This part closes a toy excavator's front axle from above. Origin: floor under the axle's middle; x right, y forward, z up, mm.

- Kingpins Ø3 at x±56, y0, upper end at z52. The knuckles on them are Ø6.8 and reach z48.55; they must turn but not lift.
- Lower beam, top face z39.3. Two 2.6 × 10 screws at (±12,0) pass through it into the tub, heads seated at z40.8.
- Tub: side walls from x±31 to ±33, each with an open-topped notch, y−14.2 to 7.2 at z36.8, whose sides flare 3.2°. Close these notches.
- Body: rests on the walls at z63.5 and can take upward force there.
- Track rod passes through the notches around y−10, top at z42.5. Two rails on the lower beam flank it there, y−13.7 to −12.1 and y−7.9 to −6.3, up to z42.7.
- Tub posts at (±24,0), Ø8.6, rise past the cap.

Room above, to z67. Worst load: 100 N upward at a tyre's middle, x±62.5. 50,000 a year, dry sand.

The load lifts one end while the body holds the cap down at the tub's wall, about 30 mm inboard, so this is a beam in bending first and a cover second. I mould it in ABS.

The plate is 2.5 mm thick with its underside at z 48.7, 0.15 mm over the knuckles. A plate alone would be far too weak. Two ribs, 2 mm thick and 12 mm high, run across the whole width, one on each side of the holes for the tub's posts, and slope down toward the kingpins. With them, 100 N gives about 17 MPa at the worst section. Their roots are rounded by 1 mm.

Upright blanks close the tub's notches and end 0.1 mm under the body, which takes the upward force. They stop 0.2 mm over the track rod, but from y −6 forward they reach down to z 39.5, 0.2 mm over the beam. If they ended at the rod's height there too, a gap 3.4 mm high and about 13.5 mm long would let sand into the tub through each wall. Their front and rear edges lean 3.2° outward from bottom to top, 0.2 mm clear of the notches, and the mould's lower half forms them. Formed by the upper half, they would have to narrow upward above the plate, and leave slits up to 1.2 mm wide.

One slit in each wall still lets sand in: behind the beam's rear rail, about 0.8 mm wide and 3.4 mm high. A blank there would be less than 0.5 mm thick. So I ask the beam's designer to bring that rail's rear face to 0.2 mm from the notch, at y −14.1 at its foot and −14.3 at its top. This cap fits the rail either way.

Two sunk posts reach down to the beam and take the screw heads. The kingpins' upper ends sit in blind holes under small domes.

CAD program (FreeCAD, mm):

```python
"""Axle cap."""

import math
import FreeCAD as App
import Part
from FreeCAD import Vector

WALL = 2
DRAFT, FINE, SHUT = 1, 0.6, 3.2  # degrees, on walls, on ribs, posts and bores, and where a mould's halves shut on each other
COVE = WALL / 2
PLAY = 0.2
CLEAR = 2.9
WELL = 5.6
KINGPIN_X = 56
KINGPIN = 3
BEAM_Z, BEAM_TOP, CAP_Z, ROD_TOP, BEAM_SCREW_X = 36.8, 39.3, 48.7, 42.5, 12
BEAM_PLAN = [(34, 7), (KINGPIN_X + 4.2, 4.2, 4), (KINGPIN_X + 4.2, -4.2, 4), (34, -7), (34, -14), (27, -14), (27, -7)]
CAP_RIB = 12
HALF = 33
SEAM = 63.5
BODY_SCREWS = [(-24, 0, 68), (24, 0, 68), (-14, -235, 94), (14, -235, 94)]


def tan(degrees):
    return math.tan(math.radians(degrees))


def outline(points, height=0):
    """A face through corners (x, y) or (x, y, radius), at a height."""
    count, turns, edges = len(points), [], []
    for k, (x, y, *radius) in enumerate(points):
        p = Vector(x, y, height)
        if not radius:
            turns.append((p, None, p))
            continue
        r = radius[0]
        a, b = ((Vector(*points[(k + step) % count][:2], height) - p).normalize() for step in (-1, 1))
        half = a.getAngle(b) / 2
        reach = r / math.tan(half)
        turns.append((p + a * reach, p + (a + b).normalize() * (r * (1 / math.sin(half) - 1)), p + b * reach))
    for k, (start, middle, end) in enumerate(turns):
        if middle is not None:
            edges.append(Part.Arc(start, middle, end).toShape())
        edges.append(Part.LineSegment(end, turns[(k + 1) % count][0]).toShape())
    return Part.Face(Part.Wire(edges))


def inset(points, by):
    """The same corners, counterclockwise, with every side moved inward."""
    moved = []
    for k, (x, y) in enumerate(points):
        p = Vector(x, y, 0)
        a = (p - Vector(*points[k - 1], 0)).normalize()
        b = (Vector(*points[(k + 1) % len(points)], 0) - p).normalize()
        step = Vector(-a.y - b.y, a.x + b.x, 0) * (by / (1 + a.dot(b)))
        moved.append((x + step.x, y + step.y))
    return moved


def rect(x0, x1, y0, y1):
    return [(x0, y0), (x1, y0), (x1, y1), (x0, y1)]


def both_sides(half):
    return half + [(-x, *rest) for x, *rest in half[::-1]]


def block(base, start, crown, end):
    """A flat-sided solid between two outlines with parallel sides."""
    low = [Vector(x, y, start) for x, y in base]
    high = [Vector(x, y, end) for x, y in crown]
    sides = [[low[k - 1], low[k], high[k], high[k - 1]] for k in range(len(low))]
    faces = [Part.Face(Part.makePolygon(ring + ring[:1])) for ring in [low, high] + sides]
    return Part.Solid(Part.Shell(faces))


def pad(points, start, end, draft):
    """The outline drawn from one height to another; it narrows on the way."""
    return block(points, start, inset(points, abs(end - start) * tan(draft)), end)


def post(at, start, end, d, draft=0):
    """A round post or bore; d holds at its end, and with draft it is wider at its start."""
    base, way = Vector(*at, start), Vector(0, 0, math.copysign(1, end - start))
    length = abs(end - start)
    if draft:
        return Part.makeCone(d / 2 + length * tan(draft), d / 2, length, base, way)
    return Part.makeCylinder(d / 2, length, base, way)


def pair(solids):
    """These solids on the right side, and their mirror images on the left."""
    return [*solids, *(solid.mirror(Vector(0, 0, 0), Vector(1, 0, 0)) for solid in solids)]


top = CAP_Z + BEAM_TOP - BEAM_Z
flare, spread = ((z - BEAM_Z) * tan(SHUT) for z in (CAP_Z, SEAM - 0.1))
lean = (SEAM - 0.1 - CAP_Z) * tan(FINE)
blank = rect(HALF - 2.3, HALF - 0.25, -14 - flare, 7 + flare)
crown = rect(HALF - 2.3 + lean, HALF - 0.25 - lean, -14 - spread, 7 + spread)  # the blank's top; the mould's lower half forms its front and rear edges
passage = pad(rect(HALF - 3, HALF, -20, -6), BEAM_TOP, ROD_TOP + PLAY, FINE)  # under the blank, for the track rod and the beam's rails

plate = outline(both_sides(BEAM_PLAN), CAP_Z).extrude(Vector(0, 0, top - CAP_Z))
upper = block(blank, CAP_Z, crown, SEAM - 0.1)
lower = pad(blank, CAP_Z, BEAM_TOP + PLAY, SHUT)
screw_post = post((BEAM_SCREW_X, 0), CAP_Z, BEAM_TOP, WELL + 2.6, DRAFT)

rib = both_sides([(KINGPIN_X, 4.2), (HALF + 1, 6.9)])
rib += [(x, y - WALL) for x, y in rib[::-1]]
profile = [Vector(x, -10, z) for x, z in both_sides([(KINGPIN_X, top), (KINGPIN_X, top + 2.5), (HALF + 1, top + CAP_RIB)])]
height = Part.Face(Part.makePolygon(profile + profile[:1])).extrude(Vector(0, 20, 0))
front = pad(rib, top, top + CAP_RIB, FINE).common(height)
rear = front.mirror(Vector(0, 0, 0), Vector(0, 1, 0))
cap = plate.multiFuse(pair([upper, lower, screw_post]) + [front, rear]).removeSplitter()

# coves between the ribs: along the foot of ribs and blanks, and up the corners where they meet
coves = []
for edge in cap.Edges:
    c = edge.CenterOfMass
    if abs(c.y) > 5.5:
        continue
    foot = abs(c.z - top) < 0.01 and abs(c.x) < KINGPIN_X + 1
    corner = top + 1 < c.z < top + CAP_RIB - 1 and HALF - 3 < abs(c.x) < HALF
    if foot or corner:
        coves.append(edge)
cap = cap.makeFillet(COVE, coves)

# the kingpin posts, turned so that their seams lie inside a rib
bosses = [
    post((x, 0), top, top + 2.5, 5.8, 8).rotated(Vector(x, 0, 0), Vector(0, 0, 1), turn)
    for x, turn in ((-KINGPIN_X, 65), (KINGPIN_X, 115))
]
cap = cap.multiFuse(bosses)
cap = cap.cut(pair([
    post((KINGPIN_X, 0), CAP_Z, top + 1.1, KINGPIN + 0.02, FINE),
    passage,
    post(BODY_SCREWS[1][:2], 45, 55, 8.9),
    post((BEAM_SCREW_X, 0), 55, BEAM_TOP + 1.5, WELL, DRAFT),
    post((BEAM_SCREW_X, 0), 30, 45, CLEAR),
]))

result = cap
Part.show(result)
```
